Carries every roller and guide of a welding wire feeder, and is held only by the feed motor's nose.

- Datum: the motor's axis and the body's back face; x toward the wire, z up. The nose wears an insulating sleeve of 44 mm. The body must be set by angle, then held.
- The wire runs down at x 28.5, 35.65 mm in front of the back face.
- M8 studs: two fixed rollers at x 11, z 84 and 46; two lever pivots at x 55.5, z 92.5 and 28.5. The levers reach 14.8 mm behind the wire.
- Two spring lugs seat at x 65.5, each on two M5 screws 11 mm apart, centred at z 51.5 and −12.5. Each takes 265 N outward.
- An insulating hanger bolts behind with M6 screws at x 8.5 and 49.5, z −68. It carries about 5 kg.
- A wire guide sits on top at z 110, on M4 screws at x 16.5 and 40.5. These and the lugs' screws lie 10.65 mm in front of the back face.
- 200 a year.

All the axes must be parallel, and the rollers in one plane with the wire, so the body is one milled plate of 6061-T6. The levers fix its thickness: they leave 20.85 mm, and it is 20.65 mm.

The 44 mm bore is slit 2 mm wide toward the side away from the wire. An M8 bolt closes the two jaws, 35.5 mm from the motor's axis. Loosened, the body turns on the sleeve; tightened, it grips all round. The lower jaw gives the bolt over 20 mm of thread.

The stud holes are tapped right through. M5 holes for the lugs go 13 mm into the edge, clear of the window milled between the rollers. The hanger's screw heads are sunk 8.5 mm.

The outline is 112 by 187 mm and narrows to a foot at the hanger. Its inner corners are 8 mm, for a stout cutter. Tumbled, then powder-coated with bore, threads, the back face and a 20 mm disc round each stud hole masked. Up to 0.1 mm of coat on the front then leaves the levers 0.1 mm; on both faces it could take all of their 0.2 mm.

The model, in CadQuery:

```python
"""Feeder body. Its back face lies on Z = 0 and Z runs toward the wire; Y is up, the brief's z. The motor's axis stands at X 410.5, Y 422."""

import cadquery as cq

ARM_Y = -48
SLIT = 2
CROSS_SET = 17
HEAD_Y = ARM_Y - CROSS_SET
BRACKET_T = 12.7
WIRE_X = 439
WIRE_D = 3
FEED_R = 27
FEED_Z = 422
FEED_X = WIRE_X - WIRE_D / 2 - FEED_R
NOSE_SLEEVE = (44, 60, 3)
FEEDER_BACK, FEEDER_FRONT, FEEDER_RIGHT, FEEDER_TOP = HEAD_Y - BRACKET_T / 2, -92, 476, 532
FEEDER_OUTLINE = [(406, FEEDER_TOP), (406, 462), (388, 447), (364, 447), (364, 396), (396, 396), (409, 384), (409, 345), (470, 345), (470, 388), (FEEDER_RIGHT, 398), (FEEDER_RIGHT, FEEDER_TOP)]
FEEDER_WINDOW, FEEDER_BOLT = (446.5, 482, 21, 48), (375, 447)
TOP_GUIDE_SCREWS = [(WIRE_X + x, -82) for x in (-12, 12)]
ROLLER_R = 16
ROLLER_Z = (506, 468)
ROLLER_OFFSET = ROLLER_R + WIRE_D / 2
LEVER_AXLE = (-9.5, -28.5)
LEVER_HEEL = (11, -41)
PIVOT_X, PIVOT_Z = WIRE_X + ROLLER_OFFSET - LEVER_AXLE[0], (514.5, FEED_Z - LEVER_AXLE[1])
PRESS_Z = [z + LEVER_HEEL[1] for z in PIVOT_Z]
LUG_SCREW_Y = -82
LUG_SCREW_Z = 5.5
HANGER_SINK = 8.5
HANGER_SCREWS = [(419, 354), (460, 354)]
PITCH = {3: 0.5, 4: 0.7, 5: 0.8, 6: 1, 8: 1.25, 10: 1.5, 12: 1.75, 16: 2}
CLEAR = {3: 3.4, 4: 4.5, 5: 5.5, 6: 6.6, 8: 9, 10: 11, 12: 13}
COUNTERBORE = {5: (9.5, 5.5), 6: (11, 6.5)}
BOTH = (-1, 1)


def upright_at(points):
    """An edge filter: the edge's centre stands over one of the points."""
    return lambda e: (round(e.Center().x, 3), round(e.Center().y, 3)) in points


def tap_drill(d):
    return round(d - PITCH[d] + 0.01, 1)


def tap(d, depth):
    """A blind thread, drilled two pitches deeper."""
    drill = tap_drill(d)
    bottom = depth + 2 * PITCH[d]
    return (
        cq.Workplane("XZ")
        .polyline([
            (0, 0),
            (d / 2, 0),
            (d / 2, -depth),
            (drill / 2, -depth),
            (drill / 2, -bottom),
            (0, -bottom - 0.3 * drill),
        ])
        .close()
        .revolve(360, (0, 0), (0, 1))
        .val()
    )


FEEDER_T = FEEDER_BACK - FEEDER_FRONT
FEEDER_STUDS = [(WIRE_X - ROLLER_OFFSET, z) for z in ROLLER_Z] + [(PIVOT_X, z) for z in PIVOT_Z]
LUG_SCREWS = [z + s * LUG_SCREW_Z for z in PRESS_Z for s in BOTH]

(x, z, width, height), (bolt_x, bolt_z), middle = FEEDER_WINDOW, FEEDER_BOLT, FEEDER_T / 2 + 1

wide = [FEEDER_OUTLINE[k] for k in (1, 2, 5, 6, 9)]
tight = [p for p in FEEDER_OUTLINE if p not in wide]
body = (
    cq.Workplane("XY")
    .polyline(FEEDER_OUTLINE)
    .close()
    .extrude(FEEDER_T)
    .edges("|Z")
    .filter(upright_at(wide))
    .fillet(8)
    .edges("|Z")
    .filter(upright_at(tight))
    .fillet(2)
)

window = (
    cq.Workplane("XY")
    .center(x, z)
    .rect(width, height)
    .extrude(FEEDER_T)
    .edges("|Z")
    .fillet(5)
)
body = body.cut(window)

sleeve_bore = cq.Workplane("XY").center(FEED_X, FEED_Z).circle(NOSE_SLEEVE[0] / 2).extrude(FEEDER_T)
body = (
    body.cut(sleeve_bore)
    .faces("<Z")
    .edges(cq.selectors.RadiusNthSelector(-1))
    .chamfer(0.5)
)

front = cq.Workplane("XY", origin=(0, 0, FEEDER_T))
body = body.copyWorkplane(front).pushPoints(FEEDER_STUDS).hole(8)
body = (
    body.copyWorkplane(front)
    .pushPoints(HANGER_SCREWS)
    .cboreHole(CLEAR[6], COUNTERBORE[6][0], HANGER_SINK)
)

body = (
    body.copyWorkplane(cq.Workplane("ZX", origin=(bolt_x, bolt_z, middle)))
    .pushPoints([(0, 0)])
    .cboreHole(8, CLEAR[8], bolt_z - FEED_Z)
)
slit = cq.Workplane("XY", origin=(bolt_x - 20, FEED_Z - SLIT / 2, 0)).box(
    FEED_X - bolt_x + 20, SLIT, FEEDER_T, centered=False
)
body = body.cut(slit)

lug_tap = tap(5, 13)
lug_holes = (
    cq.Workplane("YZ", origin=(FEEDER_RIGHT, 0, 0))
    .pushPoints([(z, FEEDER_BACK - LUG_SCREW_Y) for z in LUG_SCREWS])
    .eachpoint(lambda loc: lug_tap.moved(loc), useLocalCoordinates=True)
)
guide_tap = tap(4, 9)
guide_holes = (
    cq.Workplane("ZX", origin=(0, FEEDER_TOP, 0))
    .pushPoints([(FEEDER_BACK - b, a) for a, b in TOP_GUIDE_SCREWS])
    .eachpoint(lambda loc: guide_tap.moved(loc), useLocalCoordinates=True)
)
for hole in lug_holes.vals() + guide_holes.vals():
    body = body.cut(cq.Workplane(obj=hole))

result = body
```
